- Clamps a flaring yoke to its die bar, squeezing the bar's halves onto the tube.
- Distances are from the yoke's centre line, along the screw.
- Runs in an M10 × 1.25 thread in the yoke's leg, from 27 (outer face) to 17.
- Its end enters a 100° dimple in the bar's side, which stands at 15.6, and centres the yoke on it.
- Must back out past 16 so that the bar can slide.
- Turned by a loose Ø6.35 cross bar that slides through its outer end. Fingers need room between the bar and the yoke.
- Torque 6 N·m, giving up to 7.2 kN of thrust.
- Used for every flare, in dirt and damp. 8,000 a year.

The end has to find a dimple and then press in it, so it is a 100° point to match, with a 2 mm radius at the tip. Thrust of 7.2 kN over the thread's 61 mm² gives about 120 MPa, modest for hardened 23MnB4.

Under the head the screw is 29.5 mm long. With the point at the bar's side, the head stands 18 mm off the yoke, a little less once it is in the dimple, which leaves room for fingers. The head is Ø13 × 11.5 with a 6.5 mm eye, leaving 2.5 mm of steel on each side of the hole along the screw. Both mouths are countersunk to Ø9 so the cross bar slides without catching, which, with the head's 0.6 mm chamfers, thins that to 0.65 mm at the surface.

Cold heading forms head and point from wire with little waste, and the thread is rolled. A 2 mm neck of Ø9.2 gives the thread its run-out. The eye is drilled before hardening, and the screw is blackened.

CAD program (FreeCAD, mm):

```python
"""Clamp screw. Origin: its point; the head is at +z."""

import math

import FreeCAD as App
import Part
from FreeCAD import Vector

clamp_d = 10
screw_l, screw_head_d, screw_head_l, screw_chamfer = 41, 13, 11.5, 0.6
screw_neck_d, screw_neck_l = 9.2, 2
point_half_angle, point_r = 50, 2
eye_d, eye_sink_d = 6.5, 9
eye_at = screw_l - screw_head_l / 2

thread, neck, head = clamp_d / 2, screw_neck_d / 2, screw_head_d / 2
under_head, half = screw_l - screw_head_l, math.radians(point_half_angle)
nose = Vector(point_r * math.cos(half), 0, point_r * (1 - math.sin(half)))
nose_mid = math.radians((90 + point_half_angle) / 2)

tip = Part.Arc(
    Vector(0, 0, 0),
    Vector(point_r * math.cos(nose_mid), 0, point_r * (1 - math.sin(nose_mid))),
    nose,
).toShape()
outline = Part.makePolygon([
    nose,
    Vector(thread, 0, nose.z + (thread - nose.x) / math.tan(half)),
    Vector(thread, 0, under_head - screw_neck_l - thread + neck),
    Vector(neck, 0, under_head - screw_neck_l),
    Vector(neck, 0, under_head),
    Vector(head - screw_chamfer, 0, under_head),
    Vector(head, 0, under_head + screw_chamfer),
    Vector(head, 0, screw_l - screw_chamfer),
    Vector(head - screw_chamfer, 0, screw_l),
    Vector(0, 0, screw_l),
    Vector(0, 0, 0),
])
profile = Part.Face(Part.Wire([tip] + outline.Edges))
screw = profile.revolve(Vector(0, 0, 0), Vector(0, 0, 1), 360)

# the eye and its 90 degree sinks run 1 mm out of the head
eye = Part.makeCylinder(
    eye_d / 2, screw_head_d + 2, Vector(0, -head - 1, eye_at), Vector(0, 1, 0)
)
screw = screw.cut(eye)

sink_r = eye_sink_d / 2 + 1
for side in (1, -1):
    sink = Part.makeCone(
        0,
        sink_r,
        sink_r,
        Vector(0, side * (head - eye_sink_d / 2), eye_at),
        Vector(0, side, 0),
    )
    screw = screw.cut(sink)

result = screw
Part.show(result)
```
